- Guides a 0.15 mm steel dust strip down from a moving table. One at each end, 600 a year.
- Datum: table centre; z from the base's underside. Table end face at x 76.5, M3 threads at y ±31, z 59.7.
- Strip's underside: z 73 up to x 66, then falling to z 63 at x 117.
- It carries a free roller, 10 diameter, 26 long, on a 4 x 40 pin at x 62, z 68, and two 6 x 2 magnets that draw the strip down beneath a wiping lip at x 115.
- Below: a 30 wide belt up to z 57.9, and at one end of travel a pulley 34 wide up to z 58.3.
- Room: inside the table a trough 54 wide, from x 51; outside, a slot 72 wide; x 119 at most.

The strip should touch only the roller, so the ramp follows its path from below: 1 mm under it at the top, about 2 mm at the foot, 0.6 mm at the end of the flat tip. If the strip does sag, it meets acetal, which won't score it.

The piece is milled. Pin bore and screw holes run in two cross directions, which would need slides in a mould at only 600 a year.

A fork 26.6 mm wide takes the roller. The pin is pressed into a 3.95 mm bore. Ears, 4 mm thick and 69 mm wide, screw to the table's end and clear the slot by 1.5 mm each side.

Underneath, a channel 36 mm wide up to z 59 clears the pulley by 0.7 mm. That leaves 3.5 mm at the tip. The magnets are sunk 0.6 mm and held by a hot-staked rim, over a floor of only 0.9 mm, the thinnest place but for the rim itself, 0.6 mm.

The part in CadQuery (millimetres):

```python
"""Deflector. A ramp under the strip: its roller lifts the strip, and the magnets in its tip help the wiping lip to lay it down."""

import cadquery as cq


def mirrored(points):
    """The points, and their images on the other side of the first axis' zero."""
    return [(side * u, *rest) for side in (1, -1) for u, *rest in points]


def symmetric(half):
    """A closed outline from its right half."""
    return [*half, *[(-u, *rest) for u, *rest in reversed(half)]]


def grid(us, vs):
    return [(u, v) for v in vs for u in us]


def both(size, about=0):
    return (about - size, about + size)


CLEAR = {3: 3.4, 4: 4.5, 5: 5.5, 6: 6.6, 8: 9}
PLASTIC_GRIP = 0.05
TABLE_L = 153
TABLE_END = TABLE_L / 2
STRIP_CREST = 73
CREST_X = 66
ROLLER_X = 62
ROLLER_D = 10
ROLLER_L = 26
ROLLER_PIN = (4, 40)
ROLLER_Z = STRIP_CREST - ROLLER_D / 2
DEFLECTOR_X, DEFLECTOR_W, DEFLECTOR_Z = (56, 118.5), 43, (55.5, 72)
DEFLECTOR_TIP, FORK_X, FORK_W = (109, 62.5), 70, ROLLER_L + 0.6
EAR_T, EAR_W, DEFLECTOR_R = 4, 69, 3.2
BELT_WAY_W, BELT_WAY_TOP = 36, 59  # clears the belt, and the pulley at the end of travel
DEFLECTOR_SCREWS = mirrored([(31, 59.7)])
PULL_MAGNETS, PULL_MAGNET, MAGNET_SEAT = grid([113.7], both(12)), (6, 2), 6.1
MAGNET_SUNK, MAGNET_MOUTH, STAKE_DENT = 0.6, 5.2, (3.7, 0.35)  # their hot-staked rims


def deflector_plan():
    half = [(FORK_W / 2, FORK_X), (FORK_W / 2, DEFLECTOR_X[0]), (DEFLECTOR_W / 2, DEFLECTOR_X[0]),
            (DEFLECTOR_W / 2, TABLE_END), (EAR_W / 2, TABLE_END), (EAR_W / 2, TABLE_END + EAR_T),
            (DEFLECTOR_W / 2, TABLE_END + EAR_T), (DEFLECTOR_W / 2, DEFLECTOR_X[1])]
    return [(x, y) for y, x in symmetric(half)]


def inner_corner(edge):
    c = edge.Center()
    return c.x > DEFLECTOR_X[0] + 1 and abs(c.y) < DEFLECTOR_W / 2 + 1


def fork_end_corner(edge):
    c = edge.Center()
    return c.x < DEFLECTOR_X[0] + 0.1 and abs(c.y) > DEFLECTOR_W / 2 - 0.1


staked = True

bottom, top = DEFLECTOR_Z
tip_z = DEFLECTOR_TIP[1]

deflector = (
    cq.Workplane("XY", origin=(0, 0, bottom))
    .polyline(deflector_plan()).close()
    .extrude(top - bottom)
    .edges("|Z").filter(inner_corner).fillet(DEFLECTOR_R)
    .edges("|Z").filter(fork_end_corner).fillet(1)
)

ramp = (
    cq.Workplane("XZ")
    .polyline([(CREST_X, top), DEFLECTOR_TIP, (DEFLECTOR_X[1], tip_z), (DEFLECTOR_X[1], top)]).close()
    .extrude(EAR_W / 2, both=True)
)
belt_way = cq.Workplane("XY", origin=(DEFLECTOR_X[0], 0, bottom)).box(
    DEFLECTOR_X[1] - DEFLECTOR_X[0], BELT_WAY_W, BELT_WAY_TOP - bottom, centered=(False, True, False)
)
screws = (
    cq.Workplane("YZ", origin=(TABLE_END, 0, 0))
    .pushPoints(DEFLECTOR_SCREWS).circle(CLEAR[3] / 2).extrude(EAR_T)
)
roller_pin = (
    cq.Workplane("XZ")
    .moveTo(ROLLER_X, ROLLER_Z).circle((ROLLER_PIN[0] - PLASTIC_GRIP) / 2)
    .extrude(DEFLECTOR_W / 2, both=True)
)
seats = (
    cq.Workplane("XY", origin=(0, 0, tip_z - MAGNET_SUNK))
    .pushPoints(PULL_MAGNETS).circle(MAGNET_SEAT / 2).extrude(-PULL_MAGNET[1])
)
mouths = (
    cq.Workplane("XY", origin=(0, 0, tip_z))
    .pushPoints(PULL_MAGNETS).circle((MAGNET_MOUTH if staked else MAGNET_SEAT) / 2).extrude(-MAGNET_SUNK)
)
deflector = deflector.cut(ramp).cut(belt_way).cut(screws).cut(roller_pin).cut(seats).cut(mouths)

if staked:
    dent = (
        cq.Workplane("XZ")
        .moveTo(STAKE_DENT[0], 0).circle(STAKE_DENT[1])
        .revolve(360, (0, 0, 0), (0, 1, 0))
    )
    for x, y in PULL_MAGNETS:
        deflector = deflector.cut(dent.translate((x, y, tip_z)))

result = deflector
```
